Inside a robot's forearm a thin drive rod runs through a tube, and it needs support halfway along. The rod is 18 f7 ground steel, 1,024 mm between its bearings, and turns at up to 2,000 rpm. The tube round it is 35 mm outside and 25 mm inside. It turns at up to 1,600 rpm, in either direction.

The support belongs in the tube, about 510 mm from each of the rod's bearings, and turns with the tube. It goes in from the tube's end. The rod is pushed through later, blind, with a small taper on its tip, 0.3 mm a side and 2 mm long. The tube's wall may be drilled and tapped. Nobody can grease this place once the arm is closed. We need 3,000 a year.

Unsupported, the rod whirls at about 2,100 rpm, too near its working speed. The support hardly carries weight, but it slides at up to 3.4 m/s when rod and tube turn against each other, and it must bring its own lubricant. Sintered bronze filled with oil does that.

The bush is 25 mm long with an 18.035 mm bore, 0.06 mm over the rod. Outside it is 24.7 mm, so it slides down the tube with 0.3 mm of play. Three dog-point screws through the tube's wall centre and clamp it, and their tips stand in three spots drilled at 120°. The spots leave 1.2 mm of wall under their points.

Each end of the bore opens to a 21 mm funnel that catches the rod's tip up to 1.8 mm off centre. A rod that slides along the tube's floor comes 3.5 mm low and butts against the bush, so the fitter bears down on its outer end until the tip rises into the funnel. The cone leaves the tip 0.5 mm low, on the 0.2 mm flat at its foot, and the bore takes it only within 0.3 mm. So he bears down a little more until the tip slips into the bore, then lifts the outer end to bring the rod into line with the tube, and pushes it through. The bush is the same both ways round. Every chamfer ends in a 0.2 mm flat, because a pressing punch cannot have a knife edge.

CAD program (CadQuery, mm):

```python
"""Steady bush."""

import math
import cadquery as cq

FOREARM_L = 1280
LEAD_IN = 0.5
PUSH = 0.025
JIG_POINT = 118  # the drill press's, for blind passages and spots
SHAFTS = {4: (54.7, 45, 282, 1003), 5: (34.7, 25, 233, FOREARM_L - 57), 6: (18, 0, 173, FOREARM_L - 22)}  # seat, bore, from, to
STEADY_L = 25
STEADY_PLAY = 0.06
STEADY_ROOM = 0.3
STEADY_FUNNEL = 1.3
PEG_SPOT = (3.7, 1)
PEG_COUNT = 3

STEADY_BORE, STEADY_D = SHAFTS[6][0] - PUSH + STEADY_PLAY, SHAFTS[5][1] - STEADY_ROOM


def steady_blank(stock=0, flat=0.2):
    """As it is pressed, with stock for sizing the bore. Each chamfer ends in a flat, which the punch needs."""
    inner, outer, end = STEADY_BORE / 2, STEADY_D / 2, STEADY_L / 2
    half = [(inner - stock, end - STEADY_FUNNEL), (inner + flat, end - STEADY_FUNNEL), (inner + flat + STEADY_FUNNEL, end),
            (outer - flat - LEAD_IN, end), (outer - flat, end - LEAD_IN), (outer, end - LEAD_IN)]
    return (
        cq.Workplane("XZ")
        .polyline(half + [(r, -z) for r, z in half[::-1]])
        .close()
        .revolve(360, (0, 0, 0), (0, 1, 0))
    )


def peg_spot():
    d, depth = PEG_SPOT
    r, top = d / 2, STEADY_D / 2
    tip = r / math.tan(math.radians(JIG_POINT / 2))
    return (
        cq.Workplane("XY")
        .polyline([(0, top), (r, top), (r, top - depth), (0, top - depth - tip)])
        .close()
        .revolve(360, (0, 0, 0), (0, 1, 0))
    )


result = steady_blank()
for k in range(PEG_COUNT):
    result = result.cut(peg_spot().rotate((0, 0, 0), (0, 0, 1), k * 360 / PEG_COUNT))
```
